We need the outer of two hollow shafts that drive a robot's wrist through its forearm, 400 a year. Positions run from its front end, in millimetres.

- 0 to 40: reducer's input gear, bore 70, on one 6 x 4 x 20 key.
- 40 to 50: ball bearing 70 x 90 x 10.
- 50.5 to 58.5 and 838 to 846: lip seals for a 75 mm shaft.
- 848 to 868: ball bearing 70 x 110 x 20.
- 868 to 901: spur wheel, bore 69.97, shrunk on over two opposite 6 x 4 x 20 keys centred at 888. A 2.5 mm circlip follows.
- From 910 on, another wheel turns.

A second shaft, 60.3 mm across, turns inside at another speed. Peak torque is 76 Nm, speed up to 1,620 rpm. Oil stands beyond both seals; the stretch between must stay dry.

The shaft inside and the bearings outside set the wall, not the torque. A 62 mm bore clears the inner shaft by 0.85 mm all round, and the 70 mm seats leave 4 mm of wall. There 76 Nm makes only 3 MPa of shear. Even under the keys 1.8 mm remains, which is why the low 4 mm key is used.

Drawn precision tube of C45, 76 mm outside, is near the final size, so only its ends are turned. As bought it may bow by 1.5 mm a metre, which is 1.4 mm here and more than the 0.85 mm round the inner shaft. It is therefore straightened to within 0.3 mm before turning, and checked again after hardening. It is 909 mm long and stops 1 mm before the next wheel.

A 16 mm land of 74.96 mm for each seal lies beside its bearing seat and also forms the bearing's shoulder. The lands are induction hardened, since a lip would wear a groove in soft steel, and are ground together with the seats so that all run true. The rear seat is 70.015 mm, which gives the shrunk wheel 0.045 mm of grip.

The part in build123d (millimetres):

```python
"""A4 tube, along z. Its front end lies at z = -624, so a position from that end is z + 624."""

from dataclasses import dataclass
from build123d import *

X, Y, Z = Vector(1, 0, 0), Vector(0, 1, 0), Vector(0, 0, 1)
CUT = Mode.SUBTRACT
LEAD = 0.5  # lead-in chamfer
TIGHT = 0.015  # a press seat's shaft over its bore
SLIP = 0.04  # a spigot under its bore
RELIEF = 6  # width of a rounded thread relief


def frame(origin, normal, x_dir=None):
    normal = Vector(normal).normalized()
    return Plane(origin=origin, z_dir=normal, x_dir=x_dir or (X if abs(normal.X) < 1e-9 else Z if abs(normal.Z) < 1e-9 else Y))


def machine(*features):
    """Cuts holes, seats and flats from the piece that is being built."""
    for feature in features:
        tool = feature.tool()
        with Locations(feature.face), Locations(*feature.spots):
            add(tool, mode=CUT)


@dataclass
class Round:
    """A turned piece along z. Steps are (diameter, to z), or (diameter, to z, diameter there) for a cone."""
    start: float
    outer: tuple
    inner: tuple = ()
    grooves: tuple = ()  # diameter, from, to
    threads: tuple = ()  # diameter, from the tip, to the relief, pitch
    reliefs: tuple = ()  # full-radius grooves: diameter, middle

    @property
    def end(self):
        return self.outer[-1][1]

    def contour(self, inside=False):
        steps, way = (self.inner or ((0, self.end),), -1) if inside else (self.outer, 1)
        points, z = [], self.start
        for k, (d, to, *cone) in enumerate(steps):
            before = way * (d - steps[k - 1][-1 if len(steps[k - 1]) > 2 else 0]) if k else 9
            after = way * ((cone or [d])[0] - steps[k + 1][0]) if k + 1 < len(steps) else 9
            r, sharp = d / 2, bool(cone) or not d
            points += [(r, z)] if sharp or before <= 2 * LEAD else [(r - way * LEAD, z), (r, z + LEAD)]
            points += [((cone or [d])[0] / 2, to)] if sharp or after <= 2 * LEAD else [(r, to - LEAD), (r - way * LEAD, to)]
            z = to
        return list(dict.fromkeys(points))

    def section(self):
        with BuildSketch(Plane.XZ) as half:
            Polygon(*self.contour(), *self.contour(True)[::-1], align=None)
            for d, z0, z1 in self.grooves:
                with Locations((d / 2, z0)):
                    Rectangle(d, z1 - z0, align=Align.MIN, mode=CUT)
            for d, z in self.reliefs:
                with Locations((d, z)):
                    SlotOverall(d, RELIEF, mode=CUT)
        return half.sketch


@dataclass
class Key:
    """A DIN 6885 parallel key on the +x side of its shaft; the second of a pair lies opposite."""
    width: float
    height: float
    depth: float
    length: float

    @property
    def name(self):
        return f"Key {self.width}x{self.height}x{self.length}"

    def seat(self, shaft, z, out=X):
        return Keyseat(frame(out * (shaft / 2 - self.depth) + Z * z, out, Z), self)

    def reach(self, shaft):
        return shaft / 2 - self.depth + self.height + 0.3

    def way(self, shaft, z0, z1, count=1):
        """Cuts the keyways from the hub that is being built."""
        with Locations((0, 0, z0)), PolarLocations(0, count):
            Box(self.reach(shaft), self.width, z1 - z0, align=(Align.MIN, Align.CENTER, Align.MIN), mode=CUT)


@dataclass
class Keyseat:
    face: Plane
    key: Key
    spots: tuple = ((0, 0),)

    def tool(self):
        return make_key(self.key)


TUBE_KEY = Key(6, 4, 2.2, 20)
TUBE_SEAL = (75, 100, 8)
INNER_SEAL = (60, 75, 8)
BEARINGS = {"6004": (20, 42, 12, 69), "6204": (20, 47, 14, 106), "6904": (20, 37, 9, 36), "6910": (50, 72, 12, 130), "6911": (55, 80, 13, 190), "6014": (70, 110, 20, 600), "6814": (70, 90, 10, 140),
            "NNF5010": (50, 80, 40, 760)}  # bore, outside, width, grams
WHEEL_X = (258, 286)  # where the teeth of this tube's wheel and of the next wheel begin
WHEEL_HUBS = (19, 22)  # the A4 wheel is recessed for its circlip, which leaves the tube a land beyond the groove
TUBE_BEARINGS = (-584, 224)  # where this tube's front and rear bearings begin
WHEEL_KEYS = (X, -X)
CIRCLIPS = {70: (67, 2.5), 55: (52, 2)}  # DIN 471: groove, thickness
CIRCLIP_GROOVES = [(d, x + hub, x + hub + thick + 0.15) for x, hub, (d, thick) in zip(WHEEL_X, WHEEL_HUBS, CIRCLIPS.values())]
A4_INPUT = Round(TUBE_BEARINGS[0] - 50, ((84, TUBE_BEARINGS[0] - 2), (76, TUBE_BEARINGS[0])), ((INNER_SEAL[1] - 4 * TIGHT, TUBE_BEARINGS[0] - 50 + INNER_SEAL[2]), (70, TUBE_BEARINGS[0])))
A4_TUBE_D = 76
SEAL_LAND = 16
A4_TUBE = Round(A4_INPUT.start + 10, ((70 + 2 * TIGHT, A4_SHOULDER := TUBE_BEARINGS[0] + BEARINGS["6814"][2]), (TUBE_SEAL[0] - SLIP, A4_SHOULDER + SEAL_LAND), (A4_TUBE_D, TUBE_BEARINGS[1] - SEAL_LAND),
                                      (TUBE_SEAL[0] - SLIP, TUBE_BEARINGS[1]), (70 + TIGHT, WHEEL_X[1] - 1)), ((62, WHEEL_X[1] - 1),), CIRCLIP_GROOVES[:1])
WHEEL_SEATS = [[TUBE_KEY.seat(d, x + along, out) for out in WHEEL_KEYS] for d, x, along in zip(CIRCLIPS, WHEEL_X, (6, 11))]
A4_TUBE_SEATS = [TUBE_KEY.seat(70, A4_TUBE.start + 24), *WHEEL_SEATS[0]]


def make_key(key):
    with BuildPart() as piece:
        with BuildSketch():
            SlotOverall(key.length, key.width)
        extrude(amount=key.height)
    return piece.part


sizes = A4_TUBE
cuts = A4_TUBE_SEATS

with BuildPart() as piece:
    revolve(sizes.section(), Axis.Z)
    machine(*cuts)

result = piece.part
```
